We need a rail round the robot's hull that keeps walls and door frames off the switches and aerial, and that people can grab. Allow for 300 N pressed down on the middle of a long side.

Datum: x from the middle axle, y from the middle plane, z from the ground. It bolts with M6 to the nose, a flat face at x 457, at y ±116, z 200 and 228, and to the rear face at x -454, at y ±75, z 430. Bolts go right through, inside 10 mm sleeves. Tyres reach y ±323.5 and z 330, and the rail must not be wider than they are. The fittings it guards stand out to y 214. It lives outdoors, gets knocked and has its paint scraped off. Quantity: 25 a year.

A single bent tube does it: up from the nose, out over the tyres, back along both sides and across the rear. It has no joints to crack, and eight bends at 50 mm radius need one bending tool. Stainless 304 needs no paint, so scrapes don't rust.

The tube is 20 × 2.5 mm. Taking a side as a simple 930 mm span, 300 N in the middle gives 70 N m; on 537 mm³ that is 130 MPa, against a yield of about 205. A 1.5 mm wall would reach 186.

The sides run at y ±287, so the rail is 594 mm wide, inside the tyres and well outside the fittings. Their underside is at z 365, 35 mm above the tyres. Behind x -180 they rise to meet the rear bolts at z 430. Six 10.1 mm cross holes take the sleeves, which keep the bolts from crushing the tube.

The part in build123d (millimetres):

```python
"""Guard rail."""

from build123d import *

HULL_REAR = -454
HULL_NOSE = 457
RAIL_D, RAIL_WALL, RAIL_BEND, RAIL_HALF, RAIL_SLEEVE = 20, 2.5, 50, 287, 10
RAIL_Z, RAIL_REAR_Z, RAIL_KINK, RAIL_LEG_Y, RAIL_LEG_Z = 375, 430, -180, 116, (180, 285)
RAIL_FRONT_BOLTS, RAIL_REAR_BOLT = (200, 228), 75
DOWN = (Align.CENTER, Align.CENTER, Align.MAX)
WAYS = {"+z": (0, 0, 0), "-z": (180, 0, 0), "+y": (-90, 0, 0), "-y": (90, 0, 0), "+x": (0, 90, 0), "-x": (0, -90, 0)}
SIDES = (1, -1)  # left, right


def at(x=0, y=0, z=0, way="+z", spin=0):
    """A place whose z axis points the given way."""
    return Location((x, y, z), WAYS[way]) * Rot(0, 0, spin)


def holes(d, points, depth, face=Location()):
    """Plain holes into a face whose z axis points out of the metal."""
    with Locations(*[face * Pos(*p) for p in points]):
        Cylinder(d / 2, depth, align=DOWN, mode=Mode.SUBTRACT)


RAIL_FRONT, RAIL_REAR = HULL_NOSE + RAIL_D / 2, HULL_REAR - RAIL_D / 2
RAIL_SIDE = [(RAIL_FRONT, RAIL_LEG_Y, RAIL_LEG_Z[0]), (RAIL_FRONT, RAIL_LEG_Y, RAIL_LEG_Z[1]), (RAIL_FRONT, RAIL_HALF, RAIL_Z),
             (RAIL_KINK, RAIL_HALF, RAIL_Z), (RAIL_REAR, RAIL_HALF, RAIL_REAR_Z)]
RAIL_PATH = RAIL_SIDE + [(x, -y, z) for x, y, z in RAIL_SIDE[::-1]]
RAIL_BOLTS = [at(HULL_NOSE + RAIL_D, s * RAIL_LEG_Y, z, "+x") for s in SIDES for z in RAIL_FRONT_BOLTS] + [at(HULL_REAR - RAIL_D, s * RAIL_REAR_BOLT, RAIL_REAR_Z, "-x") for s in SIDES]

with BuildPart() as rail:
    with BuildLine() as path:
        FilletPolyline(*RAIL_PATH, radius=RAIL_BEND)
    with BuildSketch(Plane(RAIL_PATH[0])):
        Circle(RAIL_D / 2)
        Circle(RAIL_D / 2 - RAIL_WALL, mode=Mode.SUBTRACT)
    sweep(path=path.wire())
    for bolt in RAIL_BOLTS:
        holes(RAIL_SLEEVE + 0.1, [(0, 0)], RAIL_D + 2, bolt * at(z=1))

result = rail.part
```
